- Fixed base of a motorised prosthetic digit. The digit's own worm climbs round it, so the digit bends. 1,500 a year.
- Datum: the knuckle axis, a hardened 3 mm rod. The digit's bushes leave 5.2 mm between them.
- Worm: hardened steel, single start, module 0.5, 20° pressure angle, 5° lead angle, axis at 14.4 mm. One turn moves the digit by 1/46 turn. The mesh point travels from 25° to 115°, counted upward from the direction of the back of the hand.
- Mesh load 108 N at stall. A knock of 50 N may hit the fingertip sideways, 78 mm out.
- A 0.5 mm cord is threaded through, with one leg 1.9 mm to each side. It must wind at a 6 mm radius.
- Each flank carries a flat electrical track between 4.7 and 9.9 mm diameter, which the cord mustn't touch.
- Below: a block with its face 5 mm under the axis, and a pocket 5.1 mm wide and 5 mm deep, from 1.75 mm in front of the axis to 4.35 mm behind it. An M3 grub screw crosses it, 7.5 mm under the axis.
- A plug's tongue, 3 x 0.7 mm, slides in under the foot from behind.

Only 90° of the wheel ever meets the worm, so I keep a sector from 10° to 125° and use the rest of the outline for the foot. Phosphor bronze runs well on hardened steel. The body is milled and the teeth are hobbed.

With 46 teeth the pitch radius is 11.5 mm. The blade is 3 mm wide, and its teeth rise round the worm on a 3.6 mm throat, so contact spreads along lines and not points.

The hub is 4.9 mm long, all that the bushes allow with 0.3 mm of end play. The sideways knock still puts 6 x 50 x 78 / (3 x 4.9²) = 325 MPa on its bore, the part's weak spot. Cast or soft phosphor bronze yields below 200 MPa and would be crushed there, so the blank must be hard-drawn bar with a proof stress of at least 350 MPa.

A rib on each flank, 5.8 mm in outer radius, is the cord's drum and walls it off from the track. The cord passes through a countersunk 1.5 mm hole. The keel, 5 x 6 mm, is tapped M3, and a shallow slot under the foot takes the plug's tongue.

The model, in CadQuery:

```python
"""Wheel sector. The digit's base: a sector of the throated worm wheel, with the hub and the tendon's drum, on a foot whose keel sits in the knuckle block."""

import math
import cadquery as cq

MODULE, TEETH, LEAD_ANGLE, PRESSURE_ANGLE, BACKLASH = 0.5, 46, 5, 20, 0.06
WHEEL_R = MODULE * TEETH / 2 / math.cos(math.radians(LEAD_ANGLE))
LEAD = math.pi * MODULE / math.cos(math.radians(LEAD_ANGLE))
CENTRES = 14.4  # knuckle axis to motor axis
THROAT_R = 3.6  # pitch radius of the wheel's hob; it is over the worm's, so that the lines of contact stay off the teeth's ends
BLOCK_FRONT = -3.5
BLOCK_TOP = -5
PLUG_TONGUE_W, PLUG_TONGUE_T, PLUG_TONGUE_FROM = 3, 0.7, 5.5  # locates the plug under the foot
LOCK_Z = -7.5
LOCK_LENGTH = 10
KEEL_W = 5
KEEL_FRONT = -1.7
KEEL_BACK = 4.3
KEEL_BOTTOM = -9.7
KEEL_R = 1.5
FOOT_W, FOOT_BACK, FOOT_TOP = 15, 8.5, -3.7
WHEEL_W, WHEEL_RIM_R, SECTOR_FROM, SECTOR_TO, WHEEL_NOSE_Z = 3, WHEEL_R + 1.2 * MODULE, 10, 125, 0
BOSS_D, BOSS_W = 4.4, 4.9  # the wheel's hub, with 0.3 of end play between the bushes; 50 N across a fingertip puts 325 MPa on its bore
ROD_SEAT_D = 3.02
ANCHOR_R, ANCHOR_ANGLE, ANCHOR_D = 6.6, -3, 1.5  # the hole in the wheel through which the tendon, a cord, is threaded
DRUM_R, DRUM_T, DRUM_FROM, DRUM_TO = 5.8, 0.7, 18, 118  # the cord winds on a rib of each flank, which also walls it off from the track
LEAD_IN = 0.3
SIDES = (-1, 1)


def turned(y, z, angle):
    """A point of the YZ plane, turned about X."""
    a = math.radians(angle)
    return y * math.cos(a) - z * math.sin(a), y * math.sin(a) + z * math.cos(a)


def lead_in(d, mouth, way):
    """The cone that chamfers the mouth of a hole."""
    return cq.Solid.makeCone(d / 2 + LEAD_IN, d / 2 - LEAD_IN, 2 * LEAD_IN, cq.Vector(*mouth), cq.Vector(*way))


ANCHOR_AT = turned(ANCHOR_R, 0, ANCHOR_ANGLE)


def wheel_blade():
    """The wheel sector, before its teeth are cut."""
    return (
        cq.Workplane("YZ", origin=(-WHEEL_W / 2, 0, 0))
        .moveTo(*turned(WHEEL_RIM_R, 0, SECTOR_FROM))
        .threePointArc(turned(WHEEL_RIM_R, 0, (SECTOR_FROM + SECTOR_TO) / 2), turned(WHEEL_RIM_R, 0, SECTOR_TO))
        .lineTo(BLOCK_FRONT, WHEEL_NOSE_Z)
        .lineTo(BLOCK_FRONT, FOOT_TOP)
        .lineTo(FOOT_BACK, FOOT_TOP)
        .close()
        .extrude(WHEEL_W)
        .edges(cq.selectors.NearestToPointSelector((0, BLOCK_FRONT, WHEEL_NOSE_Z)))
        .fillet(6)
    )


def throat(x):
    """How far the teeth rise round the worm, at x from the wheel's middle plane."""
    return THROAT_R - math.sqrt(THROAT_R ** 2 - x ** 2)


def tooth_gap():
    """One gap between two teeth, about the Y axis: involute sections that follow the worm's round and its helix."""
    pressure = math.radians(PRESSURE_ANGLE)
    base_r = WHEEL_R * math.cos(pressure)
    involute = lambda a: math.tan(a) - a
    sections = []
    for x in (k * (WHEEL_W + 0.2) / 4 for k in range(-2, 3)):
        width, twist = LEAD / 2 + BACKLASH - 2 * throat(x) * math.tan(pressure), x * math.tan(math.radians(LEAD_ANGLE)) / WHEEL_R
        half = lambda r: width / 2 / WHEEL_R + involute(math.acos(base_r / r)) - involute(pressure)
        radii = [WHEEL_R + throat(x) + depth * MODULE for depth in (-1.25, 0, 1.4)]
        lower, upper = ([turned(r, 0, math.degrees(twist + s * half(r))) for r in radii] for s in SIDES)
        sections.append(
            cq.Workplane("YZ", origin=(x, 0, 0))
            .moveTo(*lower[0])
            .threePointArc(lower[1], lower[2])
            .lineTo(*upper[2])
            .threePointArc(upper[1], upper[0])
            .close()
            .val()
        )
    return cq.Workplane(obj=cq.Solid.makeLoft(sections))


def tendon_drum():
    inner_r, middle_r = DRUM_R - DRUM_T, DRUM_R - DRUM_T / 2
    middle = (DRUM_FROM + DRUM_TO) / 2
    return (
        cq.Workplane("YZ", origin=(-BOSS_W / 2, 0, 0))
        .moveTo(*turned(DRUM_R, 0, DRUM_FROM))
        .threePointArc(turned(DRUM_R, 0, middle), turned(DRUM_R, 0, DRUM_TO))
        .threePointArc(turned(middle_r, DRUM_T / 2, DRUM_TO), turned(inner_r, 0, DRUM_TO))
        .threePointArc(turned(inner_r, 0, middle), turned(inner_r, 0, DRUM_FROM))
        .threePointArc(turned(middle_r, -DRUM_T / 2, DRUM_FROM), turned(DRUM_R, 0, DRUM_FROM))
        .close()
        .extrude(BOSS_W)
    )


# the toothed sector
worm_round = cq.Workplane(obj=cq.Solid.makeTorus(CENTRES, CENTRES - WHEEL_R - MODULE)).rotate((0, 0, 0), (0, 1, 0), 90)
part = wheel_blade().cut(worm_round)
gap = tooth_gap()
for k in range(math.ceil(SECTOR_TO * TEETH / 360) + 1):
    part = part.cut(gap.rotate((0, 0, 0), (1, 0, 0), (k + 0.5) * 360 / TEETH))

# the hub and the drum
boss = cq.Workplane("YZ", origin=(-BOSS_W / 2, 0, 0)).circle(BOSS_D / 2).extrude(BOSS_W)
part = part.union(boss).union(tendon_drum())

# the foot and its keel
foot = (
    cq.Workplane("XY", origin=(0, BLOCK_FRONT, BLOCK_TOP))
    .box(FOOT_W, FOOT_BACK - BLOCK_FRONT, FOOT_TOP - BLOCK_TOP, centered=(True, False, False))
)
keel = (
    cq.Workplane("XY", origin=(0, KEEL_FRONT, KEEL_BOTTOM))
    .box(KEEL_W, KEEL_BACK - KEEL_FRONT, BLOCK_TOP - KEEL_BOTTOM, centered=(True, False, False))
    .edges("|Z")
    .fillet(KEEL_R)
    .faces("<Z")
    .edges()
    .chamfer(LEAD_IN)
)
part = part.union(foot).union(keel)

# the plug's tongue
tongue_from, tongue_to = PLUG_TONGUE_FROM, FOOT_BACK + 1 + PLUG_TONGUE_W / 2
plug_tongue = (
    cq.Workplane("XY", origin=(0, (tongue_from + tongue_to) / 2, BLOCK_TOP))
    .slot2D(tongue_to - tongue_from, PLUG_TONGUE_W, 90)
    .extrude(PLUG_TONGUE_T)
)
part = part.cut(plug_tongue)

# the holes for the rod, the tendon and the lock
across = cq.Workplane("YZ", origin=(-FOOT_W / 2, 0, 0))
rod_seat = across.circle(ROD_SEAT_D / 2).extrude(FOOT_W)
anchor = cq.Workplane("YZ", origin=(-FOOT_W / 2, *ANCHOR_AT)).circle(ANCHOR_D / 2).extrude(FOOT_W)
lock = cq.Workplane("XZ", origin=(0, BLOCK_FRONT, LOCK_Z)).circle(3 / 2).extrude(-LOCK_LENGTH)
part = part.cut(rod_seat).cut(anchor).cut(lock)
for s in SIDES:
    part = part.cut(cq.Workplane(obj=lead_in(ANCHOR_D, (s * WHEEL_W / 2, *ANCHOR_AT), (-s, 0, 0))))

result = part
```
